The vacuum hose of a rotary evaporator leaves from the top of its upright condenser. This removable outlet piece leads from the condenser's joint to the hose.

Datum: the centre of the condenser's mouth, z up.

- Joint: standard NS 29/32 socket, 29.2 mm at the mouth, 32 mm deep, taper 1:10.
- A clip holds the joint together. Its upper ring, 26.4 mm inside and 3 mm thick, must hold down a shoulder at z = 5.5 mm; its mouth is 24.8 mm wide and snaps past the neck above that shoulder.
- Hose port: GL14 thread, 14 mm x 2.5, 12 mm long. The screw cap is 20.4 mm across and reaches 12 mm back from the port's end.
- The hose runs to a trap bottle 125 mm behind the condenser and about 360 mm below the datum.
- Full vacuum; all solvent vapours; cleaned with acetone.
- It comes off without tools.
- 3,000 a year.

The elbow is borosilicate glass, since it lies in the vapour's path and must seal on a ground glass socket. It is shaped on the glass lathe, bent by hand, and its cone is ground.

Above the cone a collar, 32 mm across, has its top at z = 5.5 mm, with a 26 mm neck over it. The clip's ring snaps round the neck and holds the collar down. Under vacuum the air does that itself: 0.1 x π x 14.6² = 67 N.

The neck then narrows to a 12 mm tube with an 8 mm bore, the bore of the GL14 port. The tube bends through 100° at a radius of 16 mm, so the arm points to the rear and falls by 10°. Whatever condenses in the arm runs on toward the trap and not back to the joint.

The arm is 34 mm long after the bend. The cap covers 12 mm of it, which leaves 22 mm for the fingers behind.

The part in OpenSCAD (millimetres):

```openscad
// Vacuum elbow. The centre of the condenser's mouth, the brief's datum,
// lies at [0, 0, TOP_Z] here; +y points to the rear.

$fn = 96;
eps = 0.01;

NS_R = 14.6;  // NS 29/32, taper 1:10
NS_L = 32;
GL_D = 14;
GL_L = 12;
GL_BORE = 8;
TOP_Z = 696;
ELBOW_Z = 729;
ELBOW_R = 16;
ELBOW_DROP = 10;
ELBOW_END = 34;
TUBE_R = 6;

CONE_TIP = NS_R - NS_L / 20;
ELBOW_KNEE = [0, ELBOW_R * (1 + sin(ELBOW_DROP)), ELBOW_Z + ELBOW_R * cos(ELBOW_DROP)];

// Profiles as [r, z]; a third number rounds the corner
ELBOW_OUTER = [
    [CONE_TIP, TOP_Z - NS_L], [NS_R, TOP_Z], [NS_R, TOP_Z + 1], [16, TOP_Z + 2.5],
    [16, TOP_Z + 5.5, 1], [13, TOP_Z + 5.5], [13, TOP_Z + 14, 4],
    [TUBE_R, TOP_Z + 16, 2], [TUBE_R, ELBOW_Z + eps]
];
ELBOW_INNER = [
    [10.8, TOP_Z - NS_L - 1], [12.3, TOP_Z + 2, 3], [11, TOP_Z + 5],
    [11, TOP_Z + 12.4, 2], [GL_BORE / 2, TOP_Z + 14.4, 4], [GL_BORE / 2, ELBOW_Z + eps]
];

// A side tube that ends in a GL14 thread
STUB_OUTER = [
    [TUBE_R, -eps], [TUBE_R, ELBOW_END - GL_L - 1],
    [GL_D / 2, ELBOW_END - GL_L], [GL_D / 2, ELBOW_END]
];
STUB_INNER = [[GL_BORE / 2, -eps], [GL_BORE / 2, ELBOW_END + 1]];

function unit(v) = v / norm(v);

// Arc of radius r, tangent to both sides of corner b
function rounded(a, b, c, r, steps = 16) =
    let (
        u = unit(a - b),
        v = unit(c - b),
        half = acos(u * v) / 2,
        centre = b + unit(u + v) * r / sin(half),
        from = b + u * r / tan(half) - centre,
        to = b + v * r / tan(half) - centre,
        start = atan2(from.y, from.x),
        sweep = (atan2(to.y, to.x) - start + 540) % 360 - 180
    )
    [for (i = [0 : steps])
        centre + r * [cos(start + sweep * i / steps), sin(start + sweep * i / steps)]];

function xy(p) = [p.x, p.y];

function outline(points) = [
    for (i = [0 : len(points) - 1])
        each (len(points[i]) == 3
            ? rounded(xy(points[i - 1]), xy(points[i]), xy(points[i + 1]), points[i][2])
            : [points[i]])
];

// The solid of a profile [r, z] about z, closed to the axis
module turned(points) {
    last = points[len(points) - 1];
    rotate_extrude()
        polygon(concat([[0, points[0].y]], outline(points), [[0, last.y]]));
}

module arm_place() {
    translate(ELBOW_KNEE)
        rotate([-90 - ELBOW_DROP, 0, 0])
            children();
}

module bend(r) {
    translate([0, ELBOW_R, ELBOW_Z])
        rotate([90, 0, -90])
            rotate_extrude(angle = 90 + ELBOW_DROP)
                translate([ELBOW_R, 0])
                    circle(r);
}

difference() {
    union() {
        turned(ELBOW_OUTER);
        bend(TUBE_R);
        arm_place() turned(STUB_OUTER);
    }
    union() {
        turned(ELBOW_INNER);
        bend(GL_BORE / 2);
        arm_place() turned(STUB_INNER);
    }
}
```
